The shoulder of a 3 kg robot arm turns on the vertical first axis and carries the second axis with its motor. Datum: first axis and the shoulder's underside, z up, x to the rear.

- Below: a reducer's output flange, Ø142, its face at z = 2, with M5 threads every 30° on Ø132. An Ø32 sleeve for cables stands in its centre and turns with the shoulder.
- The second axis is level, along y, at x = −105, z = 97.
- Its motor has a Ø110 flange, seated at y = −70, with sixteen M5 screws on Ø100. The Ø88 body points to +y.
- A spun cap, Ø128 inside, closes the motor's room from y = 82.
- A 17 mm cable bundle runs from the sleeve to behind the motor.
- A fixed stop stands behind the axis at radius 105 to 123, up to z = 4; the shoulder must meet it at ±164°.
- The upper arm needs a stop; the dog that meets it from the front sweeps radius 72 to 89, the one that comes down behind it only 72 to 82.
- Peak torques: 260 N·m on the first axis, 325 on the second.
- Oil mist; 300 a year.

Two machined seats at right angles and a closed cable way between them call for a hollow casting. I sand-cast it in A356 round one core, with 1.2° of draft, and machine the underside first as the datum.

The base is a disc of 200 mm, about 15 mm thick, with a lobe at the front that carries the barrel. Beyond radius 101 its underside is cut back to z = 5, 1 mm above the fixed stop; a pocket at the front takes a steel dog 20 mm wide, with a 12 mm buffer on each side that meets the stop at 180° − asin((10 + 12 + 9) / 114) = 164°. Eight of the twelve flange screws are used, those clear of barrel and duct. Each carries 260 / (0.066 × 8) = 490 N, by friction.

The motor sits in a barrel of 136 mm. A 12 mm wall takes its flange screws, and the far end is turned to a spigot with an O-ring groove for the cap. A duct with 4 mm walls leads the cables from the disc's centre up into the barrel.

A lug 16 mm wide, reaching radius 88, is cast on the barrel as the upper arm's stop.

The model, in FreeCAD:

```python
"""Shoulder. Here z counts from the table: the underside, the brief's datum, lies at z = 238."""

import math
import FreeCAD as App
import Part
from FreeCAD import Vector

J2_X, J2_Z = 105, 335  # shoulder axis: ahead of J1, above the table
DRAFT = 1.2
WALL = 4
STOCK = 2
SLOPE = math.tan(math.radians(DRAFT))
PITCHES = {2.5: 0.45, 3: 0.5, 4: 0.7, 5: 0.8, 6: 1.0, 8: 1.25, 10: 1.5, 12: 1.75}
CLEAR = {2.5: 2.9, 3: 3.4, 4: 4.5, 5: 5.5, 6: 6.6, 8: 9, 10: 11}  # through holes
SINK = {3: 6, 4: 8, 5: 10, 6: 11, 8: 15, 12: 20}  # counterbores
ZERO_PIN = 4  # each axis is mastered with a pin through two reamed holes, one on each of its links
BORING_HEAD, MILLED = 100, 0.1  # a seat beyond the boring head's reach is milled, and so much wider
SIZE_32 = {"outer": 142, "length": 46, "out_pcd": 132, "in_pcd": 100, "out_count": 12, "in_count": 16}
J1_FACE = 194
J1_ZERO = (0, 90)
DISC_R, DISC_Z, DISC_TOP, SADDLE_R, SADDLE_X = 100, 238, 253, 62, -92
BARREL_R, BARREL_END, SPIGOT, MOUTH_R = 68, 82, 16, 59
J2_FACE, J2_MOUTH = -78, -83  # y of the reducer's seat and of the barrel's end
TOWER_X, TOWER_Z, TOWER_HALF = 92, 334, (23, 40)
J1_RELIEF_R, J1_RELIEF_Z = 101, 243  # the underside is cut back, so that the stop screw's head passes under it
J1_DOG, J1_DOG_R, J1_DOG_Z, J1_DOG_SCREWS = (44, 20, 13), 124, 246, [(-11, 0), (11, 0)]  # let into the underside; J1 meets its stop at 164
J2_STOP_ANGLE, J2_LUG, J2_STOP_Y = 257, (16, 88), (-82, -67)  # the lug's width and radius; where the lug and the arm's dogs end
J2_ZERO_ANGLE = 18
J2_ZERO_Y = -76
CAP_D = 132
CAP_WALL = 2
CAP_SCREW_AT, CAP_SEAL, CAP_GROOVE = 11.5, (124, 2.5), (5.5, 3.3)  # along the spigot; its O-ring, squeezed by a fifth; the groove's middle and width
MOTOR_FLANGE = 110
MOTOR_FLANGE_H = 8
MOTOR_D = 88
MOUNT_H = 12
J1_SLEEVE = (32, 1.5)  # diameter and wall of the sleeve that runs in the hollow input shaft


def polar(r, degrees):
    return (r * math.cos(math.radians(degrees)), r * math.sin(math.radians(degrees)))


def circle(pcd, count, first=0):
    return [polar(pcd / 2, first + 360 * k / count) for k in range(count)]


def plane_at(origin, x_dir, z_dir):
    x_dir, z_dir = Vector(*x_dir), Vector(*z_dir)
    return App.Placement(Vector(*origin), App.Rotation(x_dir, z_dir.cross(x_dir), z_dir, "ZXY"))


def up(z, x=0, y=0):
    return plane_at((x, y, z), (1, 0, 0), (0, 0, 1))


def down(z, x=0, y=0):
    return plane_at((x, y, z), (1, 0, 0), (0, 0, -1))


def near(y, x=0, z=0):
    return plane_at((x, y, z), (1, 0, 0), (0, -1, 0))


def far(y, x=0, z=0):
    return plane_at((x, y, z), (1, 0, 0), (0, 1, 0))


def radial(r, degrees, y, x=0, z=0):
    """The plane that touches a barrel about y; the angle runs from +x toward +z."""
    c, s = polar(1, degrees)
    return plane_at((x + r * c, y, z + r * s), (0, 1, 0), (c, 0, s))


def raised(plane, rise):
    return plane * App.Placement(Vector(0, 0, rise), App.Rotation())


def placed(shape, plane, spots):
    return [shape.transformed((plane * App.Placement(Vector(x, y, 0), App.Rotation())).toMatrix()) for x, y in spots]


def polygon(points):
    """A closed wire through 3D points."""
    corners = [Vector(*p) for p in points]
    return Part.makePolygon(corners + corners[:1])


def grown(points, d):
    """A counterclockwise polygon with its sides moved out by d."""
    corners = []
    for (x0, y0), (x, y), (x1, y1) in zip(points[-1:] + points[:-1], points, points[1:] + points[:1]):
        a, b = math.atan2(y - y0, x - x0), math.atan2(y1 - y, x1 - x)
        k = d / (1 + math.cos(b - a))
        corners.append((x + k * (math.sin(a) + math.sin(b)), y - k * (math.cos(a) + math.cos(b))))
    return corners


def about_y(points, x=0, z=0):
    """A body turned about y through (x, z), from (radius, y) corners."""
    face = Part.Face(polygon([(x + r, y, z) for r, y in points]))
    return face.revolve(Vector(x, 0, z), Vector(0, 1, 0), 360)


def drafted(points, half):
    """An (x, z) outline drawn out to both sides of the parting at y = 0, with draft."""
    edge = grown(points, -half * SLOPE)
    sections = [(edge, -half), (points, 0), (edge, half)]
    return Part.makeLoft([polygon([(x, y, z) for x, z in corners]) for corners, y in sections], True, True)


def post(plane, spots, d, height, draft=0):
    """Round bosses that stand on a plane."""
    tip = d / 2 - height * math.tan(math.radians(draft))
    boss = Part.makeCone(d / 2, tip, height) if draft else Part.makeCylinder(d / 2, height)
    return placed(boss, plane, spots)


CENTRE = [(0, 0)]


def turned(points, plane, spots=CENTRE):
    """Tools turned about the plane's normal, from (radius, height) corners."""
    face = Part.Face(polygon([(r, 0, h) for r, h in points]))
    return placed(face.revolve(Vector(0, 0, 0), Vector(0, 0, 1), 360), plane, spots)


def drilled(plane, spots, d, depth):
    r = d / 2
    return turned([(0, 0), (r, 0), (r, -depth), (0, -depth - 0.364 * r)], plane, spots)


def tapped(plane, spots, thread, depth):
    pitch = PITCHES[thread]
    r, core, floor = thread / 2, (thread - pitch) / 2, -depth - 2 * pitch
    return turned([(0, 0), (r, 0), (r, -depth), (core, -depth), (core, floor), (0, floor - 0.364 * core)], plane, spots)


def reamed(plane, spots, d, depth):
    r, z = d / 2, -depth
    return turned([(0, 0), (r, 0), (r, z), (r - 0.1, z), (r - 0.1, z - 0.6), (0, z - 0.6 - 0.364 * (r - 0.1))], plane, spots)


def sunk(plane, spots, d, rise):
    """A counterbore or spot face whose floor is the plane."""
    return placed(Part.makeCylinder(d / 2, rise), plane, spots)


def bored(plane, d, depth, lead=0.5):
    r = d / 2
    mouth = [(r + lead, 0), (r, -lead)] if lead else [(r, 0)]
    return turned([(0, 0)] + mouth + [(r, -depth), (0, -depth)], plane)


def seat_for(pilot):
    return pilot + (MILLED if pilot > BORING_HEAD else 0)


def necked(plane, d, depth, blank):
    """A round spigot, cut down from the diameter blank."""
    r = d / 2
    return turned([(r - 0.5, 0), (blank / 2, 0), (blank / 2, -depth), (r, -depth), (r, -0.5)], plane)


def pocket(plane, length, width, r, depth):
    box = Part.makeBox(length, width, depth, Vector(-length / 2, -width / 2, -depth))
    if r:
        box = box.makeFillet(r, [e for e in box.Edges if e.BoundBox.ZLength > depth / 2])
    return placed(box, plane, CENTRE)


def faced(plane, length, width, rise=STOCK + 1):
    return pocket(raised(plane, rise), length, width, 0, rise)


def seal_groove(plane, bore):
    """For an O-ring of 1.5 mm cord, squeezed by a quarter."""
    r, depth, width = (bore + 1.5) / 2, 1.15, 2.1
    return turned([(r - width / 2, 0), (r + width / 2, 0), (r + width / 2, -depth), (r - width / 2, -depth)], plane)


def side_groove(plane, root, width, d):
    """Round a spigot of diameter d, below the plane."""
    return turned([(root / 2, 0), (d / 2, 0), (d / 2, -width), (root / 2, -width)], plane)


def barrel(mouth, x=0, z=0):
    """A motor barrel from its near end to the spigot of its cap."""
    end = BARREL_END + SPIGOT + STOCK
    return about_y([(0, mouth - STOCK), (BARREL_R + (mouth - STOCK) * SLOPE, mouth - STOCK), (BARREL_R, 0), (BARREL_R - end * SLOPE, end), (0, end)], x, z)


def tower(inset=0):
    """The duct that takes the loom from J1 into the J2 barrel."""
    (rear, front), root = TOWER_HALF, 20 - J2_X
    plan = [(root, inset - front - 3), (TOWER_X + 5, inset - rear), (TOWER_X + 5, rear - inset), (root, front + 3 - inset)]
    duct = Part.Face(polygon([(x, y, DISC_Z) for x, y in plan])).extrude(Vector(0, 0, 200))
    foot = DISC_TOP - 3 if inset else DISC_Z + 4
    return duct.common(drafted([(root - 5, foot), (TOWER_X - inset, foot), (TOWER_X - inset, TOWER_Z - 4 - inset), (TOWER_X - 4 - inset, TOWER_Z + 2 - inset), (root - 5, J2_Z + BARREL_R - 6 - inset)], 50))


J2_LUG_END = near(J2_STOP_Y[0], -J2_X, J2_Z) * App.Placement(Vector(0, 0, 0), App.Rotation(Vector(0, 0, 1), J2_STOP_ANGLE))


def stop_lug():
    half, depth = J2_LUG[0] / 2, -J2_STOP_Y[0] - 38
    tip = [(MOUTH_R, -half), (J2_LUG[1], -half), (J2_LUG[1], half), (MOUTH_R, half)]
    root = grown(tip, depth * SLOPE)
    lug = Part.makeLoft([polygon([(x, y, 0) for x, y in tip]), polygon([(x, y, -depth) for x, y in root])], True, True)
    return lug.transformed(J2_LUG_END.toMatrix())


def shoulder_outside():
    sole = DISC_Z - 2 * STOCK
    z = sole - 5
    turn = math.degrees(math.acos((DISC_R - SADDLE_R) / SADDLE_X))
    (x0, y0), (x1, y1) = polar(DISC_R, turn), polar(SADDLE_R, turn)
    rim = Part.Arc(Vector(x0, -y0, z), Vector(DISC_R, 0, z), Vector(x0, y0, z)).toShape()
    sides = Part.makePolygon([Vector(x0, y0, z), Vector(SADDLE_X + x1, y1, z), Vector(SADDLE_X + x1, -y1, z), Vector(x0, -y0, z)])
    body = Part.Face(Part.Wire([rim] + sides.Edges)).extrude(Vector(0, 0, 40))
    body = body.common(drafted([(-170, 200), (120, 200), (120, DISC_TOP + 1), (-170, DISC_TOP + 1)], 110))
    body = body.fuse(post(up(z), [(SADDLE_X, 0)], 2 * SADDLE_R + 1, J2_Z - sole - 5)[0])
    body = body.common(drafted([(-170, sole), (120, sole), (120, 400), (-170, 400)], 110))
    for part in (barrel(J2_MOUTH, -J2_X, J2_Z), tower(), stop_lug()):
        body = body.fuse(part)
    return body.removeSplitter()


J1_OUT = J1_FACE + SIZE_32["length"]


def in_holes(gear, first=0):
    return circle(gear["in_pcd"], gear["in_count"], first)


def out_holes(gear, first=0):
    return circle(gear["out_pcd"], gear["out_count"], first)


CAP_ANGLES, CAP_SCREW_Y = (0, 120, 240), BARREL_END + CAP_SCREW_AT
J1_OUT_HOLES = [spot for spot in out_holes(SIZE_32) if abs(spot[1]) > 30 and spot[0] > -40]  # those clear of the duct and the barrel
J1_SCREW_Z, SLEEVE_TOP = J1_OUT + 7, J1_OUT + 8
J1_DOG_HOLES = [(x - J1_DOG_R, y) for x, y in J1_DOG_SCREWS]


def barrel_room(mouth, seat, x=0, z=0):
    """The core of a barrel: the room round the motor, its flange at seat, and a print at each end."""
    r, inner = BARREL_R - 5.5, seat + MOUNT_H + 1.5
    bore, pilot, end = MOTOR_D / 2 - 1.5, MOTOR_FLANGE / 2 - STOCK, BARREL_END + SPIGOT + 35
    return about_y([(0, mouth - 30), (pilot, mouth - 30), (pilot, seat - STOCK), (bore, seat - STOCK), (bore, inner), (r - 3, inner), (r, inner + 3),
                    (r, BARREL_END - 12), (MOUTH_R, BARREL_END - 6), (MOUTH_R, end), (0, end)], x, z)


def barrel_cuts(mouth, seat, x=0, z=0):
    end = BARREL_END + SPIGOT
    return [
        necked(near(mouth - STOCK - 1, x, z), 2 * 50, STOCK + 1, 2 * BARREL_R + 1),  # barrel end
        bored(near(mouth, x, z), seat_for(MOTOR_FLANGE), seat - mouth),  # drive pilot
        bored(near(seat, x, z), MOTOR_D + 1, MOUNT_H + 2, 0),  # motor bore
        drilled(near(seat, x, z), in_holes(SIZE_32), CLEAR[5], MOUNT_H + 1),  # drive screws
        necked(far(end + STOCK + 1, x, z), 2 * MOUTH_R - 4, STOCK + 1, 2 * BARREL_R + 1),  # cap end
        necked(far(end, x, z), CAP_D - 2 * CAP_WALL - 0.6, SPIGOT, 2 * BARREL_R + 1),  # cap spigot
        side_groove(far(BARREL_END + CAP_GROOVE[0] + CAP_GROOVE[1] / 2, x, z), CAP_SEAL[0], CAP_GROOVE[1], CAP_D),  # cap's O-ring
        sunk(far(seat + MOUNT_H, x, z), in_holes(SIZE_32), 14, 2),  # drive screw seats
        *[tapped(radial(CAP_D / 2 - CAP_WALL, angle, CAP_SCREW_Y, x, z), CENTRE, 3, 6) for angle in CAP_ANGLES],  # cap
    ]


def shoulder_room():
    room = barrel_room(J2_MOUTH, J2_FACE + MOTOR_FLANGE_H, -J2_X, J2_Z)
    room = room.fuse(post(up(DISC_TOP - 3), [(SADDLE_X, 0)], 2 * (SADDLE_R - WALL - 0.5), J2_Z - DISC_TOP)[0])
    room = room.fuse(tower(WALL)).removeSplitter()
    return room.cut(post(up(DISC_TOP - 4), J1_DOG_HOLES, 16, 8, 3))


SHOULDER_CUTS = [
    faced(down(DISC_Z, -27), 262, 2 * DISC_R + 6, 5),  # underside
    bored(down(DISC_Z), seat_for(SIZE_32["outer"]), J1_OUT - DISC_Z),  # J1 pilot
    necked(down(DISC_Z), 2 * J1_RELIEF_R, J1_RELIEF_Z - DISC_Z, 2 * (SADDLE_R - SADDLE_X) + 4),  # way of the stop screw
    pocket(down(J1_RELIEF_Z, -J1_DOG_R), J1_DOG[0] + 0.1, J1_DOG[1] + 0.1, 4.5, J1_DOG_Z - J1_RELIEF_Z),  # dog's seat
    seal_groove(down(J1_OUT), 100),  # J1 O-ring
    bored(down(J1_OUT), J1_SLEEVE[0] + 0.06, SLEEVE_TOP - J1_OUT),  # sleeve seat
    bored(down(SLEEVE_TOP), J1_SLEEVE[0] - 2 * J1_SLEEVE[1], 3, 0),  # loom way
    drilled(down(J1_OUT), J1_OUT_HOLES, CLEAR[5], 8),  # J1 screws
    reamed(down(DISC_Z), [(J1_ZERO[0], -J1_ZERO[1])], ZERO_PIN, DISC_TOP - DISC_Z + 2),  # J1 zero pin
    tapped(down(J1_DOG_Z), J1_DOG_HOLES, 6, 13),  # J1 dog
    sunk(up(J1_SCREW_Z), J1_OUT_HOLES, SINK[5], 8),  # J1 screw heads
    *barrel_cuts(J2_MOUTH, J2_FACE + MOTOR_FLANGE_H, -J2_X, J2_Z),
    reamed(radial(BARREL_R, 90 + J2_ZERO_ANGLE, J2_ZERO_Y, -J2_X, J2_Z), CENTRE, ZERO_PIN, 8),  # J2 zero pin
]

shoulder = shoulder_outside().cut(shoulder_room())
for tools in SHOULDER_CUTS:
    shoulder = shoulder.cut(tools)

result = shoulder.removeSplitter()
Part.show(result)
```
